A fabric bellows closes the gap between a vehicle's body and its lifting deck. Along each long side its lower lip needs a firm edge to be clamped to.

Measured from the vehicle's middle, the side plate's inner face is at 470 and its top edge is 345 above the floor. Frame plates end at 340. The end caps at the same level begin 769 from the middle, both ways. Lifting jacks are lowered past this edge, and their sides reach out to 432.

The lip is 1 mm thick. A clamp strip, 3 mm thick and 11 mm wide, holds it with M4 × 10 screws at 0, ±350 and ±700 along the side, 442 from the middle. The load is only the pull of the fabric. Quantity: 120 a year.

The space between frame and body top is 5 mm, so a 5 mm strip lies flush with the side plate and the end caps, and the lip sees no step. S235 is enough for a fabric's pull and welds to the side plate.

It runs from 436 to 470 across, 34 mm wide. The inner edge leaves 4 mm beside a jack on its way down. The length of 1,539 mm fills the gap between the end caps.

Five M4 threads go straight through. Five millimetres is seven turns, and the 10 mm screw, after clamp and fabric, comes out 1 mm below, where nothing is in its way. No nuts have to be held inside the body.

The strip is laser cut and tapped flat, then welded in and powder coated with the frame.

The model, in build123d:

```python
"""Rim strip of the +y side. x and y run from the vehicle's middle; z = 0 is the strip's underside, 340 above the floor."""

import math
from build123d import *

WIDTH = 950
NOSE_X, NOSE_R, CORNER_R = 925, 1150, 80
SKIN_T = 5
SKIN_FLAT = 6  # in the skin round the body's end: straight between the bends of nose and corner
SIDE_Y = WIDTH / 2
INNER_Y = SIDE_Y - SKIN_T
NOSE_CENTRE = NOSE_X - NOSE_R
CORNER_Y = SIDE_Y - CORNER_R
CORNER_X = NOSE_CENTRE + math.sqrt((NOSE_R - CORNER_R) ** 2 + SKIN_FLAT ** 2 - CORNER_Y ** 2)
OPENING_Y = 436
CLAMP_W = 12
CLAMP_Y = OPENING_Y + CLAMP_W / 2
CLAMP_SCREW_X = (-700, -350, 0, 350, 700)


def rod(d, z0, z1, points=((0, 0),), frame=Location(), mode=Mode.ADD):
    with Locations(*[frame * Pos(x, y, (z0 + z1) / 2) for x, y in points]):
        Cylinder(d / 2, abs(z1 - z0), mode=mode)


def bore(d, z0, z1, points=((0, 0),), frame=Location()):
    rod(d, z0, z1, points, frame, Mode.SUBTRACT)


def block(x0, x1, y0, y1, z0, z1, frame=Location(), mode=Mode.ADD):
    with Locations(frame * Pos((x0 + x1) / 2, (y0 + y1) / 2, (z0 + z1) / 2)):
        Box(abs(x1 - x0), abs(y1 - y0), abs(z1 - z0), mode=mode)


with BuildPart() as strip:
    block(-CORNER_X, CORNER_X, OPENING_Y, INNER_Y, 0, SKIN_T)
    bore(4, 0, SKIN_T, [(x, CLAMP_Y) for x in CLAMP_SCREW_X])  # M4

result = strip.part
```
